A toy flower's solar panel swings round on a post, which stands on the rim of the flower's yoke. Datum: the rim's top at the peg, z along the peg; angles about the peg.

- Yoke: a ribbed peg of 3.85 mm, 6.5 high. The rim under it is 2.4 mm thick, swells to 3.85 at the peg, and runs at 24 degrees. It is curved and slopes outward: at z = -2.8 its outer face bulges to 1.94 mm from the peg's axis.
- Panel link: an eye 4.8 mm thick, with its underside at z = 16.5. Its 4.6 mm bore has 18 flutes, 0.14 deep. It is pushed on by hand, must stay on, and must click from flute to flute.
- Travel: 180 degrees, then a firm stop. A finger on the link, 2.2 mm wide, hangs down to z = 15 between radii of 3.4 and 4.9 mm. On the side that meets the stop at 243 degrees it flares by another 1.4 mm, to lie flat on it. Its middle may go from 243 degrees through 0 to 63.
- The panel weighs on the joint with 7 mN m; a click should take about 40.
- The post itself must not turn on the yoke.
- 50,000 a year, indoors.

The hardest demand is a pin that snaps in, clicks and stays, so I want a springy plastic and one moulding: ABS. The pin is split by a 1.7 mm slot into two prongs 6.4 mm long. Beads at their ends catch behind the eye and need about 0.2 mm of bend to pass, roughly 1.5% strain. A nub on each prong drops into the flutes, which gives clicks of 20 degrees; the torque is to be tested.

A round peg alone would hold those 40 mN m only by friction. So the post's foot reaches 2.8 mm down as a skirt, with a slot 4.1 mm wide that straddles the rim. That alone is not enough: the post could still turn about 4 degrees one way and 7 the other before the skirt meets the rim, and it could be plugged on back to front, with its stops on the wrong side. So the bore has a flat at 330 degrees, 1.6 mm from the axis, and the yoke's designer is asked for one on the peg. That one lies between two of the peg's ribs and faces the yoke's rear, so that the mould can release it. It is 1.625 mm from the axis and carries two crush ribs, which reach out to 1.7 mm and take up the play. The flats bear on each other over a half width of 1.02 mm and a length of 5.6. Even without friction, a click presses their edge with 3 × 40 / (1.02² × 5.6) = 21 MPa, and ABS yields at about 40. At the stop a hand can twist harder: above 40 × 40 / 21 = 76 mN m only friction spares the edge, and if it gives way, the post turns until the skirt meets the rim. What the joint holds there is to be tested. Back to front, the bore's flat meets the peg's round side, which stands 0.3 mm too far out, and the post doesn't go on. Nor does it go on a peg that is still round, so the yoke must get its flat before the post is made.

The shaft tapers from 6.4 to 6 mm and ends in a shoulder at 16.45 mm, just under the eye. Its bore grips the peg and goes on, narrowing, to keep the walls even. Below the shoulder a part flange, 4.9 mm in radius and 1.5 thick, fills the angles that the finger may not enter; its two ends are the stops.

The part in CadQuery (millimetres):

```python
"""Swivel post. Plugs on the yoke's rim, which its skirt straddles. The cross link's finger meets the ends of its flange."""

from math import cos, radians, sin
import cadquery as cq

SEAT_DRAFT = 0.6            # degrees, on faces that seat or grip
PLAY = 0.2                  # running clearance of moulded pieces
LEAD = 0.3                  # lead-in chamfer
POST_TURN = -60
POST_D = 6
POST_H = 19.5
POST_SKIRT = 2.8
SKIRT_TURN = 24
POST_PEG, POST_PEG_L = 3.8, 6.5
POST_FLAT, FLAT_TURN = 1.6, 330         # the bore's flat, which keeps the post from turning: its distance from the axis and its angle
SWIVEL = 218
SWIVEL_RANGE = (-35, 145)               # keeps the panel out of the turning petals
FINGER, STOP_R, STOP_T = (3.4, 1.1), 4.9, 1.5                              # the swivel's stop: reach and half width, flange
LINK_PIN = 4.6
LINK_T = 3.6
EYE_T = 4.8
PIN_SLOT = 1.7
PIN_ROOT = 0.9
PIN_PLAY = 0.1
BEAD = 0.26
NUB = 0.18

POST_SHOULDER = POST_H + LINK_T / 2 - EYE_T - 0.05
AXIS = (0, 0, 0), (0, 0, 1)


def spin(points, origin=(0, 0, 0)):
    """Revolves a profile of (radius, height) about the vertical through a point."""
    return cq.Workplane("XZ", origin=origin).polyline(points).close().revolve(360, (0, 0, 0), (0, 1, 0))


def turned(x, y, angle):
    a = radians(angle)
    return x * cos(a) - y * sin(a), x * sin(a) + y * cos(a)


def split_pin(body):
    """Two prongs that spring along y. Each has a nub that clicks in the eye's flutes, and a bead behind the eye.
    The bead goes in at 1.5% strain; a click takes about 40 N mm, against the panel's 7."""
    r, top = (LINK_PIN - PIN_PLAY) / 2, EYE_T + 0.1
    body = body.union(cq.Workplane(origin=(0, 0, POST_SHOULDER - 0.3)).circle(r).extrude(top - BEAD + 0.3))

    crest = ((r - 0.05, top - 3), ((LINK_PIN + NUB) / 2, top - 2.4), (LINK_PIN / 2 + NUB, top))        # follows the bent prong
    vee = [(-0.04, 0), (0.04, 0), (0.54, -0.5), (-0.54, -0.5)]
    wires = [
        cq.Wire.makePolygon([cq.Vector(x, y + dy, POST_SHOULDER + z) for x, dy in vee], close=True)
        for y, z in crest
    ]
    nub = cq.Workplane(obj=cq.Solid.makeLoft(wires, True))
    bead = [(0, top - BEAD), (r - BEAD - 0.05, top - BEAD), (r, top), (r - 0.4, top + 0.6), (0, top + 0.6)]
    for side in (1, -1):
        body = body.union(spin(bead, (0, side * BEAD, POST_SHOULDER)))
        body = body.union(nub.rotate(*AXIS, 90 - side * 90))

    slot = (
        cq.Workplane("YZ", origin=(0, 0, POST_SHOULDER + (top + 2 - PIN_ROOT) / 2))
        .placeSketch(cq.Sketch().rect(PIN_SLOT, top + 2 + PIN_ROOT).vertices().fillet(0.6))
        .extrude(STOP_R + 0.5, taper=-SEAT_DRAFT)
    )
    return body.cut(slot).cut(slot.rotate(*AXIS, 180))


def skirt_slot():
    return (
        cq.Workplane()
        .box(8, POST_PEG + 0.1 + PLAY, POST_SKIRT, centered=False)
        .translate((-4, -POST_PEG / 2 - 0.1, -POST_SKIRT))
        .rotate(*AXIS, SKIRT_TURN)
    )


reach, half = FINGER
first, last = (turned(reach, way * half, SWIVEL + end - POST_TURN) for way, end in zip((-1, 1), SWIVEL_RANGE))
top = POST_SHOULDER - 0.1
flange = spin([(0, top), (STOP_R, top - PLAY), (STOP_R, top - STOP_T), (0, top - STOP_T - 0.6)]).intersect(
    cq.Workplane()
    .polyline([(0, 0), (2 * last[0], 2 * last[1]), (-6, 6), (-6, first[1] + 0.05), first, (0, first[1] - 0.04)])
    .close()
    .extrude(POST_H)
)

bore = spin([(0, -0.1), (POST_PEG / 2 + PLAY / 2, -0.1), (POST_PEG / 2, LEAD), (POST_PEG / 2, POST_PEG_L + PLAY),
             (1.3, POST_SHOULDER - 2.6), (0, POST_SHOULDER - 2.6)])
# The flat runs up until the narrowing bore meets it, so that the core slides out
bore = bore.cut(
    cq.Workplane("XZ")
    .polyline([(POST_FLAT + LEAD, -LEAD), (POST_FLAT, 2 * LEAD), (POST_FLAT, POST_SHOULDER), (3, POST_SHOULDER), (3, -LEAD)])
    .close()
    .extrude(3, both=True)
    .rotate(*AXIS, FLAT_TURN)
)

post = (
    cq.Workplane(origin=(0, 0, -POST_SKIRT))
    .circle(POST_D / 2 + 0.2)
    .extrude(POST_SKIRT + POST_SHOULDER, taper=SEAT_DRAFT)
    .union(flange)
)
post = split_pin(post).cut(skirt_slot()).cut(bore)

result = post
```
